The battery and camera of a drone hang from two carbon rails, and each rail hangs from the body's lower plate at two points. Design the piece for one such point, taking the rail's axis as datum.

- Rail: 12 mm outside, ±0.1, with a 1 mm wall. It must be held against sliding, and released for service.
- Plate: 3 mm thick, its underside 44 mm above the axis, with 3.4 mm holes for M3 screws 9 mm to each side of the rail.
- The battery's flank stands 14 mm inboard of the axis and reaches 12 mm above it.
- Tools reach the piece from outboard.
- Worst load, in a landing at three times the weight: 40 N down. In braking: 7 N along the rail.
- Make 800 a year.

A rail that varies by 0.2 mm and must come free calls for a ring that closes on it. The bore is 12.15 mm. Closing it onto a rail of 11.9 takes 0.8 mm out of the 2 mm slit. One M3 screw, 12 mm below the axis, draws the jaws together: clearance on one side, thread in the other. Small lead-ins at both mouths spare the rail's fibres.

The whole outline lies in one plane, so I mill it from 6061-T6 flat bar, 6 mm thick, then slit, drill and tap it.

A neck 11 mm wide joins the 18 mm ring to a foot 25 mm wide, which has two M3 threads, 7 mm deep. The 40 N pull is under 1 MPa in the neck. The 7 N along the rail bends it to about 4 MPa at the foot. Ring and jaws stay within 9 mm of the axis on the battery's side.

CAD program (CadQuery, mm):

```python
"""Rail hanger, drawn upside down: the rail's axis is z, +y points down, away from the plate, and +x points outboard."""

import cadquery as cq

PITCH = {2: 0.4, 2.5: 0.45, 3: 0.5, 6: 1}
CLEAR = {2: 2.4, 2.5: 2.9, 3: 3.4}
LEAD_IN = 0.4
ARM_Z = 349
LOWER_T = 3
STACK_GAP = 40
LOWER_Z = ARM_Z - STACK_GAP / 2
RAIL_D = 12
UPPER_RAIL_Z = 282
RING_BORE = RAIL_D + 0.15  # the rails are 12 +-0.1, and the pinch screws take up the rest
RING_D, RING_T, RING_SLIT, LUG_W, LUG_H, LUG_SCREW = 18, 6, 2, 11, 16, 12
RING_FOOT_W, RING_FOOT_H, RING_SCREWS, RING_THREAD = 25, 10, 18, 7
HANGER_H = LOWER_Z - LOWER_T - UPPER_RAIL_Z


def tapped(body, plane, points, m, depth):
    """A thread of that depth, in a hole that is drilled three pitches deeper."""
    for d, deep in ((m - PITCH[m], depth + 3 * PITCH[m]), (m, depth)):
        body = body.copyWorkplane(plane).pushPoints(points).hole(d, deep)
    return body


height = HANGER_H

# ring, lug and stem, and foot
clamp = (
    cq.Workplane("XY")
    .circle(RING_D / 2)
    .extrude(RING_T)
    .union(
        cq.Workplane("XY", origin=(0, -height, 0))
        .box(LUG_W, height + LUG_H, RING_T, centered=(True, False, False))
    )
    .union(
        cq.Workplane("XY", origin=(0, -height, 0))
        .box(RING_FOOT_W, RING_FOOT_H + 0.5, RING_T, centered=(True, False, False))
    )
)

# inner corners at the ring and at the foot
clamp = (
    clamp.edges("|Z")
    .edges(cq.selectors.BoxSelector((-LUG_W / 2 - 1, 1 - height, -1), (LUG_W / 2 + 1, LUG_H - 1, RING_T + 1)))
    .fillet(2.1)
)

# bore with chamfered mouths, then the slit
clamp = (
    clamp.faces(">Z")
    .workplane(origin=(0, 0, 0))
    .hole(RING_BORE)
    .edges("%CIRCLE")
    .filter(lambda e: abs(e.radius() - RING_BORE / 2) < 1e-3)
    .chamfer(LEAD_IN)
    .cut(cq.Workplane("XY").box(RING_SLIT, LUG_H, RING_T, centered=(True, False, False)))
)

# pinch screw: clearance in one jaw, thread in the other
jaw = (LUG_W - RING_SLIT) / 2
clamp = clamp.copyWorkplane(
    cq.Workplane("YZ", origin=(LUG_W / 2, LUG_SCREW, RING_T / 2))
).hole(CLEAR[3], jaw + 1)
clamp = tapped(clamp, cq.Workplane("ZY", origin=(-LUG_W / 2, LUG_SCREW, RING_T / 2)), [(0, 0)], 3, jaw + 1)

# foot screws
clamp = tapped(
    clamp,
    cq.Workplane("XZ", origin=(0, -height, RING_T / 2)),
    [(RING_SCREWS / 2, 0), (-RING_SCREWS / 2, 0)],
    3,
    RING_THREAD,
)

result = clamp
```
